A lift actuator's foot hangs on an M6 bolt between two plastic walls that are 44 mm apart. The foot is 18 mm wide and has to stay in the middle, yet swing freely through about 27 degrees as the boom moves. We need the piece that fills the room on each side of it.

The actuator's 500 N goes through the bolt and not through this piece, which only sees small side forces. The bolt's nut is run up without clamping. Mist reaches the joint. Two go on each actuator, and a robot has two actuators: four a year.

Each side has (44 - 18) / 2 = 13 mm to fill. I make the spacer 12.8 mm long, so the foot keeps 0.4 mm of play in all and can't bind.

It is a plain sleeve, turned from 6061 aluminium bar, drilled and parted off. A lathe holds the length easily, and the metal neither swells nor rusts in the mist. The bore is 6.1 mm, a close slip on the bolt, so the sleeve doesn't hang askew. An outside diameter of 12 mm gives a wall of about 3 mm and a flat face against both foot and post. One end has its edges broken by 0.3 mm.

The model, in build123d:

```python
"""Actuator spacer."""

from build123d import *

BEARING_BORE = 8
BEARING_W = 7
PLATE_GAP = 26
WHEEL_SHIM = 2  # between plate and bearing
WHEEL_SHOULDER = PLATE_GAP / 2 - WHEEL_SHIM - BEARING_W
POST_W = 54
POST_WALL = 5
ARM_W = 26
ARM_END_W = 16
BUSH_D, BUSH_FLANGE_D, BUSH_BORE, PIVOT_PLAY, END_PLAY = 10, 14, 6.1, 0.2, 0.2
LIFT_LUG = 18
LIFT_PIN = 6.4
BRACKET_T = 2
YOKE_BUSH_L = ARM_END_W + 1
TRUNNION_BEARING_X = 119.5
TILT_X = 102
TILT_EYE = 4.2
TILT_LUG = 8
TRUNNION_BOSS_X = (96, 106)
TILT_BOSS_X = (84, 97)
UP = (Align.CENTER, Align.CENTER, Align.MIN)
DOWN = (Align.CENTER, Align.CENTER, Align.MAX)


def drill(places, d, depth):
    """Holes in the part being built, from each place down its z."""
    with Locations(*places):
        Cylinder(d / 2, depth, align=DOWN, mode=Mode.SUBTRACT)


def sleeve_edge(d, bore):
    return 0.3 if d - bore > 2 else 0.15


def make_sleeve(d, bore, long, flange_d=0, flange=0):
    """A turned spacer from z = 0 up, with its flange at the bottom."""
    with BuildPart() as sleeve:
        Cylinder(d / 2, long, align=UP)
        if flange:
            Cylinder(flange_d / 2, flange, align=UP)
        drill([Pos(0, 0, long)], bore, long)
        chamfer(sleeve.edges().group_by(Axis.Z)[-1], sleeve_edge(d, bore))
    return sleeve.part


POST_GAP = POST_W - 2 * POST_WALL
SLEEVES = {  # diameter, bore, length, flange diameter, flange length
    "Plate spacer": (14, 8.4, PLATE_GAP),
    "Idler washer": (12, 8.2, WHEEL_SHIM),
    "Idler spacer": (12, 8.2, 2 * WHEEL_SHOULDER),
    "Axle bush": (BEARING_BORE, 5.2, PLATE_GAP / 2, 12, WHEEL_SHIM),
    "Arm bush": (BUSH_D - PIVOT_PLAY, BUSH_BORE, POST_GAP / 2, BUSH_FLANGE_D, (POST_GAP - ARM_W) / 2 - END_PLAY),
    "Yoke bush": (BUSH_D - PIVOT_PLAY, BUSH_BORE, YOKE_BUSH_L),
    "Rod bush": (LIFT_PIN - 0.1, 5.1, ARM_W - 2 * BRACKET_T),
    "Eye bush": (TILT_EYE - 0.1, 3.1, TILT_X + TILT_LUG / 2 + END_PLAY - TILT_BOSS_X[1], 8, TILT_X - TILT_LUG / 2 - END_PLAY - TILT_BOSS_X[1]),
    "Actuator spacer": (12, BUSH_BORE, (POST_GAP - LIFT_LUG) / 2 - END_PLAY),
    "Trunnion spacer": (12, 8.2, TRUNNION_BEARING_X - TRUNNION_BOSS_X[1]),
}

result = make_sleeve(*SLEEVES['Actuator spacer'])
```
